- Front sheet of a three-tooth rotor core. Cores leave the stamping die one behind another, and must part at this sheet.
- Datum: the shaft's axis and the face of the sheet behind.
- The 27 sheets behind have a 9.5 mm rim, a 3.2 mm centre, teeth 1.6 wide, shoes 0.6 thick and slot openings of 1.4 mm. Coating and wire run on over this sheet, so its edge must be flush with theirs.
- They take up 13.5 mm of a 14 mm core.
- From behind come three pegs, 0.82 mm across and 0.25 high, at radius 3.8 on the teeth's centre lines.
- From the front, an insulator's pegs, 0.75 mm across and 0.2 long, enter at the same places.
- Shaft: straight knurl, 1.6 mm.
- 12,300 rpm in a changing magnetic field. 200,000 a year.

This sheet has to lock backwards and let go forwards. Three plain holes do both. At 0.8 mm they grip the 0.82 mm pegs of the sheet behind, and since this one raises no pegs of its own, the next core in the die has nothing to hold on to.

The holes go right through, so the insulator's pegs enter from the front. The two sets take 0.25 + 0.2 = 0.45 mm of the 0.5 mm thickness and don't meet. Each hole leaves 0.4 mm of tooth on either side for the flux.

The sheet is 0.5 mm electrical steel, which fills the core's length and keeps eddy currents down. It is stamped in the same strip as the rest of the core, so the edges match. The 1.55 mm bore is tight on the knurl.

The part in FreeCAD (millimetres):

```python
"""End lamination. Holes in place of half-shears part one stack from the next in the die."""

import FreeCAD as App
import Part
from FreeCAD import Vector
from math import cos, radians, sin

CORE_BORE = 1.55
POLES = 3
CORE_D, CORE_HUB_D, TOOTH_W, SHOE_T, SLOT_W, CORE_CORNER = 9.5, 3.2, 1.6, 0.6, 1.4, 0.2
SHEET_T = 0.5
LOCK_D = 0.8
LOCK_R = 3.8


def polar(r, angle):
    return r * cos(radians(angle)), r * sin(radians(angle))


LOCKS = [polar(LOCK_R, 360 * k / POLES) for k in range(POLES)]


def core():
    """Three teeth with their pole shoes."""
    origin, axis = Vector(0, 0, 0), Vector(0, 0, 1)

    # The seams of the ring lie in a slot, so each shoe has one unbroken outer face
    ring = Part.makeCylinder(CORE_D / 2, SHEET_T).cut(
        Part.makeCylinder(CORE_D / 2 - SHOE_T, SHEET_T)
    )
    ring = ring.rotated(origin, axis, 180 / POLES)

    slot = Part.makeBox(CORE_D / 3, SLOT_W, SHEET_T, Vector(CORE_D / 3, -SLOT_W / 2, 0))
    tooth = Part.makeBox(CORE_D / 2 - SHOE_T, TOOTH_W, SHEET_T, Vector(0, -TOOTH_W / 2, 0))
    slots = [slot.rotated(origin, axis, (360 * k + 180) / POLES) for k in range(POLES)]
    teeth = [tooth.rotated(origin, axis, 360 * k / POLES) for k in range(POLES)]
    hub = Part.makeCylinder(CORE_HUB_D / 2, SHEET_T)

    body = hub.multiFuse(teeth + [ring.cut(slots)]).removeSplitter()
    corners = [e for e in body.Edges if e.BoundBox.ZLength > SHEET_T / 2]
    return body.makeFillet(CORE_CORNER, corners)


holes = [Part.makeCylinder(CORE_BORE / 2, SHEET_T)]
holes += [Part.makeCylinder(LOCK_D / 2, SHEET_T, Vector(x, y, 0)) for x, y in LOCKS]

result = core().cut(holes)
Part.show(result)
```
